- Upright at the left rear corner of a drumming robot's torso. Heights count from its foot.
- It stands on a 20 mm base profile; an M5 screw comes up on its axis.
- A head rail lies on top at 719 mm; an M5 screw comes down on the axis.
- Two 20 mm rails butt on its front face at 92 and 637 mm, and one on its inner face at 660 mm. Each has an M5 thread in its end.
- M5 brackets sit on the inner face at 18 and 632 mm.
- Covers lie flat on the rear face, with M4 screws at 70, 292, 512, 547 and 617 mm that need a little height adjustment. A skin panel lies flat on the outer face.
- A hand on the drum pulls the post upward with about 105 N.
- Indoors; 3 a year.

Covers and brackets need threads at many heights, some adjustable, so I take 20 mm slotted profile in 6063-T6 and saw it to 719 mm. Slot nuts then serve every cover and bracket without a drilled hole.

Both ends are tapped M5, 14 mm deep, in the profile's core. That takes the base and head screws on the axis, and 105 N is little for such a thread.

The three rails are screwed on from the far side of the post. Skin and covers lie flat there, so the heads must disappear. A 9.5 mm counterbore opens the slot's lips down to its floor, 5.8 mm deep, and a 5 mm high M5 head sinks 0.8 mm below the face. A 5.5 mm hole goes on through. With 14.2 mm of profile under the head, an M5 x 25 screw reaches 10.8 mm into the rail.

CAD program (CadQuery, mm):

```python
"""Left rear post."""

import cadquery as cq

CLEAR = {3: 3.4, 4: 4.5, 5: 5.5}  # clearance holes, ISO 273 medium
PROFILE, PROFILE_CORNER, CORE = 20, 1.5, 4.2
SLOT_OPENING, SLOT_LIP, SLOT_WIDE, SLOT_SIDE, SLOT_DEEP = 6.2, 1.6, 11, 3.4, 5.8
COUNTERBORE, CORE_THREAD = 9.5, 14
HALF = PROFILE / 2
RAIL_Z = 118  # rails under the base profile that the post stands on; heights named _Z count from the floor, the post's own z from its foot
BAR_Z = RAIL_Z + PROFILE
FOOT_Z = BAR_Z + HALF
SHELF_RAIL_Z = 240
SHOULDER_Z = 785
BACK_RAIL_Z = 808
JAW_Z = 877


def profile(length):
    """A length of slotted profile along z, tapped at both ends."""
    floor = SLOT_WIDE / 2 - (SLOT_DEEP - SLOT_SIDE)
    flank = [
        (HALF, SLOT_OPENING / 2),
        (HALF - SLOT_LIP, SLOT_OPENING / 2),
        (HALF - SLOT_LIP, SLOT_WIDE / 2),
        (HALF - SLOT_SIDE, SLOT_WIDE / 2),
        (HALF - SLOT_DEEP, floor),
    ]
    side = [(x, -y) for x, y in flank] + flank[::-1]
    slot = cq.Workplane("XY").polyline(side).close().extrude(length)

    rail = cq.Workplane("XY").rect(PROFILE, PROFILE).extrude(length).edges("|Z").fillet(PROFILE_CORNER)
    for k in range(4):
        rail = rail.cut(slot.rotate((0, 0, 0), (0, 0, 1), 90 * k))
    return (
        rail.faces(">Z").workplane().hole(CORE)
        .faces(">Z").workplane().hole(5, CORE_THREAD)
        .faces("<Z").workplane().hole(5, CORE_THREAD)
    )


result = (
    profile(JAW_Z - HALF - FOOT_Z)
    .copyWorkplane(cq.Workplane("ZX", origin=(0, HALF, 0)))
    .pushPoints([(z - FOOT_Z, 0) for z in (SHELF_RAIL_Z, SHOULDER_Z)])
    .cboreHole(CLEAR[5], COUNTERBORE, SLOT_DEEP)
    .copyWorkplane(cq.Workplane("ZY", origin=(-HALF, 0, 0)))
    .pushPoints([(BACK_RAIL_Z - FOOT_Z, 0)])
    .cboreHole(CLEAR[5], COUNTERBORE, SLOT_DEEP)
)
```
